- Lets a padlock on a switch's door handle lock the spindle in Off. When the padlock's bolt is pushed in, this part must enter a slot in the spindle's cam; when it is withdrawn, the part must spring clear.
- Datum: the spindle's axis at the lid's inner face.
- The 5.5 mm bolt comes through a 6 mm hole in the lid, 12.8 mm right of the axis, and stops 1.9 mm behind the datum face.
- The cam's face is 5.5 mm behind the datum. Its slot is 5.4 mm wide and 5 deep, centred 5 mm above the axis, and runs outward from 10.4 mm right. A detent notch cuts away the slot's lower side beyond about 12 mm right, so a turn toward Test meets the tip only with a rounded corner.
- The lid has two 2.5 mm plastic pegs, 6.8 long, 12.8 mm right and 32 and 40 mm below the axis. A plate slides 5.7 mm behind the lid there.
- Free width: from 9.6 to 15.7 mm right.
- Load: 10 N m on the handle, 12.8 mm from the axis, is 780 N. The bolt also catches the spindle's flange, by 0.65 mm.
- 20,000 a year.

One acetal moulding serves as button, bolt and return spring. Acetal springs back well from a short bend, and the arm strains little: 1.5 × 2.7 × 2.4 / 30² is about 1.1 %. But a padlock may stay on for weeks. Held bent so long, acetal loses about half its spring, and a tip only 0.3 mm clear of the cam at rest would at first stay some 1.1 mm in the slot. The tip is therefore short and rests 1.9 mm clear. Even after those weeks it springs back at once by half of its 2.9 mm, and 1.9 − 1.45 leaves it 0.45 mm clear of the cam.

- **Arm:** 4.8 mm wide, to fit the 6.1 mm of free width, and 2.7 thick.
- **Root:** two 2.7 mm holes fit over the lid's pegs, which are heat-staked. Two pegs stop the arm from swinging sideways.
- **Button:** 5.5 mm across, standing 0.5 mm into the lid's hole. The bolt therefore moves it 2.4 mm.
- **Tip:** 4 mm across, 5 mm above the button, and 1.9 mm clear of the cam at rest. It moves about 2.9 mm, so some 1 mm enters the slot. It needs no more, because the bolt is to carry the load in the spindle's flange.

Strength is the weak spot. If the flange slipped past the bolt, 780 N on 12.6 mm² would shear the tip at 62 MPa, about all that acetal stands, and on the 4 × 1 mm that stands in the slot it would crush the tip at 195 MPa. A turn toward Test need not even shear it: the slot's rounded corner reaches 12.2 mm from the axis and the tip's near side stands at 13.7 − 2 = 11.7, so the corner catches only 0.5 mm and can wedge the tip outward, into the 0.5 mm of room beside the arm. A turn toward On also pushes the slender arm endwise against its pegs, and there it fails: even with its tip held, 35 mm of arm buckles at 20 × 2,800 × 7.9 / 35², about 360 N, under half the load. So the finger cannot back up the flange's present catch of 0.65 mm. Before the part is made, the spindle's flange must grow from 21.4 to 27 mm across, and keep the 6.2 mm notch that lets the bolt past in Off. The bolt then catches the flange by 3.45 mm and takes the load itself, whichever way the handle is turned. The lock must still be tested at 10 N m.

The part in OpenSCAD (millimetres):

```openscad
// Lock finger. X counts right and Y up from the spindle's axis, Z forward from
// the switch's mounting plane; the lid's inner face, the brief's datum, is at Z = 77.

$fn = 96;

WALL = 2;
PLAY = 0.2;
LID_FRONT = 79;
LOCK_X = 12.8;
LOCK_D = 6;
LOCK_FACE = 77.5;
LOCK_TIP = 5;
LOCK_TIP_D = 4;
LOCK_TIP_DRAFT = 2;
LOCK_TIP_GAP = 1.9;  // at rest; clears the cam even when the arm has lost half its spring
LOCK_ARM = 2.7;
LOCK_BOSS = 3;
LOCK_PEGS = [-32, -40];
LOCK_PEG_D = 2.5;
CAM_FRONT = 71.5;

eps = 0.01;

inside = LID_FRONT - WALL;
width = LOCK_D - 1.2;
arm_back = inside - LOCK_ARM;
tip_end = CAM_FRONT + LOCK_TIP_GAP;

module arm() {
    translate([LOCK_X, 0, arm_back])
        linear_extrude(LOCK_ARM)
            hull()
                for (y = [LOCK_PEGS[1], LOCK_TIP])
                    translate([0, y]) circle(d = width);
}

// The tip narrows by its draft angle away from the arm.
module tip() {
    length = arm_back - tip_end;
    translate([LOCK_X, LOCK_TIP, tip_end])
        cylinder(
            h = length + eps,
            r1 = LOCK_TIP_D / 2 - length * tan(LOCK_TIP_DRAFT),
            r2 = LOCK_TIP_D / 2 + eps * tan(LOCK_TIP_DRAFT)
        );
}

module finger() {
    difference() {
        union() {
            arm();
            translate([LOCK_X, 0, arm_back])
                cylinder(h = LOCK_FACE - arm_back, d = LOCK_D - 0.5);
            for (y = LOCK_PEGS)
                translate([LOCK_X, y, inside - LOCK_BOSS])
                    cylinder(h = LOCK_BOSS, d = width);
            tip();
        }
        for (y = LOCK_PEGS)
            translate([LOCK_X, y, inside - LOCK_BOSS - eps])
                cylinder(h = LOCK_BOSS + 2 * eps, d = LOCK_PEG_D + PLAY);
    }
}

finger();
```
